Rotor shaft for a 2 kW servo motor, 20,000 a year. Zero is the motor's mounting face; minus is the output side.

- Output: 22 h6 from -45, key 8 x 7 x 32 centred at -26.5 with its floor 7 mm from the axis, M6 thread 20 deep.
- Seal lip for a 25 mm shaft, between -5 and 2.
- Front bearing, 25 bore, 4 to 19, fixed both ways; a 25 x 1.2 circlip (DIN 471) holds its front.
- Rotor core, 28 bore, 32 to 122, pressed on from behind, with an inner tab 4.8 wide reaching to 12.6 mm from the axis. Rings 4 mm thick, bore 27.96, at both ends.
- Rear bearing, 20 bore, 136 to 148.
- Encoder hub, 8 bore and 15.5 deep, seated at 154 and drawn on by an M4 screw.
- Loads: 490 N across the key's middle, 98 N along, 19.1 N m; 5000 rpm.

The neighbours set most diameters, so I check strength first. Under the front bearing's middle the belt bends the shaft with 490 x 38 = 18.6 N m. Over 1,536 mm³ that is 12 MPa, and peak torque twists the keyed end, taken as an 18 mm bar, at 17 MPa. Plain C45 is ample. It is turned from bar, the keyways are milled, and the seats are ground.

The diameters fall away from a 32 mm collar. The front bearing comes on from the front against it; core, rings and rear bearing come on from behind. The seal's land is 24.98 mm and the bearing seat 25.01, so the bearing slides over the land and grips only at its place. The land is induction hardened against the lip's wear.

The core's seat is 28.04 mm for a press fit. Its 5 mm keyway runs out at the rear, so the tab can enter. The stub is 14 mm long, shorter than the hub's bore, so the screw pulls the hub hard against the shoulder.

CAD program (build123d, mm):

```python
"""Shaft."""

from math import hypot, radians, tan
from build123d import *

PITCH = {2: 0.4, 2.5: 0.45, 3: 0.5, 4: 0.7, 5: 0.8, 6: 1}
FRONT_BEARING = (25, 52, 15)
REAR_BEARING = (20, 42, 12)
FRONT_BEARING_Z, REAR_BEARING_Z = 4, 136
FRONT_HUB_END = FRONT_BEARING_Z + FRONT_BEARING[2]
CIRCLIP_GROOVE_D = 23.9
CIRCLIP_GROOVE_W = 1.3
SHAFT_D, SHAFT_OUT, SHAFT_USE, END_THREAD = 21.99, 45, 37, 20
KEY_W, KEY_H, KEY_L, KEY_FLOOR = 8, 7, 32, 7
KEY_Z = -SHAFT_OUT + SHAFT_USE / 2
LAND_D, FRONT_SEAT_D, COLLAR_D, CORE_SEAT_D = 24.98, 25.01, 32, 28.04
NECK_D, REAR_SEAT_D, TAIL_D, STUB_D = 24.5, 20.01, 16, 7.98
STUB_Z, STUB_L, STUB_THREAD = 154, 14, 9
SPLINE_W, SPLINE_DEPTH = 5, 1.6  # keyway that clocks the rotor sheets and backs up their press fit
STACK_Z = 32
ROTOR_SHEET = 0.5
ROTOR_SHEETS = 180
CORE_L = ROTOR_SHEET * ROTOR_SHEETS
CORE_BORE = 28
BALANCE_T = 4


def slope(angle):
    return tan(radians(angle))


def outline(corners, plane=Plane.XY):
    """A sketch through corners (x, y) or (x, y, radius)."""
    with BuildSketch(plane) as sketch:
        Polygon(*[c[:2] for c in corners], align=None)
        for radius in sorted({c[2] for c in corners if len(c) == 3}):
            vertices = sketch.vertices()
            fillet([min(vertices, key=lambda v: hypot(v.X - c[0], v.Y - c[1])) for c in corners if c[2:] == (radius,)], radius)
    return sketch.sketch


def half_section(corners):
    return outline(corners, Plane.XZ)


def blind_hole(size, depth):
    """A tapped hole down from z = 0: full diameter to depth, then the tap drill's hole and point."""
    core, drilled = (size - PITCH[size]) / 2, drill_depth(size, depth)
    with BuildPart() as hole:
        revolve(half_section([(0, 0), (size / 2, 0), (size / 2, -depth), (core, -depth), (core, -drilled), (0, -drilled - core * slope(20))]), Axis.Z)
    return hole.part


def drill_depth(size, depth):
    return depth + 2 * PITCH[size]


def facing(z, way):
    """A plane at station z whose normal points to the rear (1) or the front (-1); x stays x."""
    return Plane((0, 0, z), x_dir=(1, 0, 0), z_dir=(0, 0, way))


STEP_OUT = SHAFT_USE - SHAFT_OUT
RING_SEAT_Z = STACK_Z - BALANCE_T
CORE_END = STACK_Z + CORE_L + BALANCE_T
SHAFT_END = STUB_Z + STUB_L
GROOVE_Z = FRONT_BEARING_Z - CIRCLIP_GROOVE_W
SPLINE_FROM, SPLINE_TO = STACK_Z - SPLINE_W / 2 - 0.5, CORE_END + 2 + SPLINE_W / 2


def shaft_profile(extra=0):
    """From the output end to the encoder stub; extra is the grinding stock a side on the seats."""
    out, land, front, core, rear, stub = (d / 2 + extra for d in (SHAFT_D, LAND_D, FRONT_SEAT_D, CORE_SEAT_D, REAR_SEAT_D, STUB_D))
    collar, neck, tail, rear_end = COLLAR_D / 2, NECK_D / 2, TAIL_D / 2, REAR_BEARING_Z + REAR_BEARING[2]
    return [
        (SHAFT_D / 2 - 1, -SHAFT_OUT), (out, -SHAFT_OUT + 1 + extra), (out, STEP_OUT), (LAND_D / 2 - 0.6, STEP_OUT), (land, STEP_OUT + 1.5 + 2.5 * extra), (land, GROOVE_Z),
        (CIRCLIP_GROOVE_D / 2, GROOVE_Z), (CIRCLIP_GROOVE_D / 2, FRONT_BEARING_Z), (front, FRONT_BEARING_Z), (front, FRONT_HUB_END),
        (collar - 0.5, FRONT_HUB_END), (collar, FRONT_HUB_END + 0.5), (collar, RING_SEAT_Z - 0.5), (collar - 0.5, RING_SEAT_Z),
        (core, RING_SEAT_Z), (core, CORE_END + 0.5 - 2.5 * extra), (CORE_SEAT_D / 2 - 0.6, CORE_END + 2), (neck, CORE_END + 2), (neck, REAR_BEARING_Z - 0.5), (neck - 0.5, REAR_BEARING_Z),
        (rear, REAR_BEARING_Z), (rear, rear_end - 0.5 - 2.5 * extra), (REAR_SEAT_D / 2 - 0.4, rear_end + 0.5), (tail, rear_end + 0.5), (tail, STUB_Z - 0.5), (tail - 0.5, STUB_Z),
        (stub, STUB_Z), (stub, SHAFT_END - 0.5 - extra), (STUB_D / 2 - 0.5, SHAFT_END),
    ]


with BuildPart() as shaft:
    revolve(half_section([(0, -SHAFT_OUT), *shaft_profile(), (0, SHAFT_END)]), Axis.Z)
    with BuildSketch(Plane.YZ.offset(KEY_FLOOR)):
        with Locations((0, KEY_Z)):
            SlotOverall(KEY_L, KEY_W, rotation=90)
    extrude(amount=KEY_H, mode=Mode.SUBTRACT)
    with BuildSketch(Plane.YZ.offset(CORE_BORE / 2 - SPLINE_DEPTH)):
        with Locations((0, (SPLINE_FROM + SPLINE_TO) / 2)):
            SlotOverall(SPLINE_TO - SPLINE_FROM, SPLINE_W, rotation=90)
    extrude(amount=KEY_H, mode=Mode.SUBTRACT)
    with Locations(facing(-SHAFT_OUT, -1)):
        add(blind_hole(6, END_THREAD), mode=Mode.SUBTRACT)
    with Locations(facing(SHAFT_END, 1)):
        add(blind_hole(4, STUB_THREAD), mode=Mode.SUBTRACT)

result = shaft.part
```
